A pawl locks the drop-down support of a wheelchair, and a small coil spring presses it into its ratchet. The part wanted here backs up that spring. It also ties two parallel plates together. Sizes are in millimetres from the ratchet's axis, x across and y up.

- The plates stand 22 apart, each with 6.1 holes at (13, 79.5) and (31, 79.5). M6 x 12 screws enter through both; one plate is 3 thick, the other 5.
- Spring: 6 outside, 20 long when free. It stands upright at x 22, midway between the plates, with its lower end at y 62. It should be 16 long when the pawl is in, and must not slip sideways.
- The pawl's back rises to y 68.4 when lifted.
- Spring force up to 30 N.
- Dry, greasy surroundings. 200 a year.

30 N is next to nothing, so the screws and the plates' distance shape this piece. A length of flat aluminium bar, 30 by 15 mm, sawn to 22, spaces the plates and needs no milling.

Two M6 threads run right through, 18 mm apart. The screws reach in by 9 mm from one side and 7 from the other, so they don't meet.

The spring stands in a drilled pocket of 6.2 mm between the threads, with 2.9 mm of metal on each side. The underside lies at y 72, which is 3.6 mm above the lifted pawl. A pocket 6 mm deep puts the spring's upper end at y 78, and so gives the 16 mm asked for. The drill's point still leaves 7 mm above it.

All holes are drilled in one simple jig.

CAD program (CadQuery, mm):

```python
"""Spring seat. The origin is the block's middle, which lies at (22, 79.5) from the ratchet's axis, midway between the plates.
x runs across, y up and z from plate to plate."""

import cadquery as cq

LEG_W = 30
LEG_T = 4
POCKET_D = 6.2
POCKET_DEPTHS = (3, 6)
SEAT_SIZE = (30, 15)
SEAT_SCREWS = 9
SIDES = (-1, 1)  # toward -x, toward +x

FORK_W = LEG_W - 2 * LEG_T
SEAT_TAPS = [(e * SEAT_SCREWS, 0) for e in SIDES]

# the spring's pocket, ending in a drill's cone
pocket = (
    cq.Workplane("XY", origin=(0, -SEAT_SIZE[1] / 2, 0))
    .polyline([
        (0, 0),
        (POCKET_D / 2, 0),
        (POCKET_D / 2, POCKET_DEPTHS[1]),
        (0, POCKET_DEPTHS[1] + 0.3 * POCKET_D),
    ])
    .close()
    .revolve(360, (0, 0, 0), (0, 1, 0))
)

result = (
    cq.Workplane("XY")
    .box(*SEAT_SIZE, FORK_W)
    .faces(">Z")
    .workplane()
    .pushPoints(SEAT_TAPS)
    .hole(6)
    .cut(pocket)
)
```
